Three small gear motors in a tape robot, for travel, turning and sliding, each drive through the same pinion. Three per library make 9,000 a year.

- Shaft: 3 mm, with a flat 1 mm from its axis; 6 mm of it stands free of the motor's seat.
- Mates, all acetal, module 1, 20° pressure angle: two racks, 4 wide, with pitch lines 9 mm from the shaft's axis; one wheel of 158 teeth, 88 mm from it.
- The narrowest engagement, at the wheel, is 2.6 mm.
- At the wheel the pinion turns in a 21 mm hole.
- Torque: up to 0.2 Nm, both ways.
- Dry, indoors; it must stay on the shaft without a screw.

The pitch radius of 9 mm at module 1 gives 18 teeth, and 9 + 79 = 88 mm suits the wheel. The tip diameter is 20 mm, which clears the 21 mm hole.

At 9,000 a year a plain toothed disc with straight walls is pressed and sintered in steel; no cutting follows. Steel against acetal runs dry.

The width is 3.5 mm, within the racks' 4 mm and the free shaft. The tooth force is 0.2 Nm / 9 mm = 22 N. On the 2.6 mm engaged at the wheel, with a form factor of 0.31, the root sees 22 / (2.6 x 1 x 0.31) = 27 MPa, little for sintered steel.

The hole is D-shaped, 3.06 mm across, its flat 1.03 mm from the axis. The flat takes the torque; the small gap holds retaining compound, which keeps the pinion in place along the shaft. The teeth are thinned by 0.1 mm for backlash.

The model, in FreeCAD:

```python
"""Pinion."""

import FreeCAD as App
import Part
from FreeCAD import Vector
from math import acos, cos, pi, radians, sin, sqrt, tan

MODULE = 1
PINION = 18
GEAR_WIDTH = 3.5


def teeth(count, backlash=0.2):
    """The outline of an involute wheel, with a tooth on +x."""
    pitch, pressure = MODULE * count / 2, radians(20)
    base, root, tip = pitch * cos(pressure), pitch - 1.25 * MODULE, pitch + MODULE

    def flank(r, s, k):
        angle = acos(min(1, base / r))
        half = (pi * MODULE - backlash) / 4 / pitch + tan(pressure) - pressure - tan(angle) + angle
        turn = s * half + 2 * pi * k / count
        return Vector(r * cos(turn), r * sin(turn), 0)

    start = max(root, base)
    middle = (start + tip) / 2
    edges = []
    for k in range(count):
        if start > root:
            edges.append(Part.makeLine(flank(root, -1, k), flank(start, -1, k)))
        edges += [
            Part.Arc(flank(start, -1, k), flank(middle, -1, k), flank(tip, -1, k)).toShape(),
            Part.makeLine(flank(tip, -1, k), flank(tip, 1, k)),
            Part.Arc(flank(tip, 1, k), flank(middle, 1, k), flank(start, 1, k)).toShape(),
        ]
        if start > root:
            edges.append(Part.makeLine(flank(start, 1, k), flank(root, 1, k)))
        edges.append(Part.makeLine(flank(root, 1, k), flank(root, -1, (k + 1) % count)))
    return Part.Wire(edges)


def d_hole():
    """The seat of a 3 mm shaft with a flat: the flat takes the torque, retaining compound holds the piece along the shaft."""
    radius, flat = 1.53, 1.03
    x = sqrt(radius**2 - flat**2)
    left, right = Vector(-x, flat, 0), Vector(x, flat, 0)
    return Part.Wire([Part.Arc(left, Vector(0, -radius, 0), right).toShape(), Part.makeLine(right, left)])


width = Vector(0, 0, GEAR_WIDTH)
pinion = Part.Face(teeth(PINION)).extrude(width).cut(Part.Face(d_hole()).extrude(width))

result = pinion
Part.show(result)
```
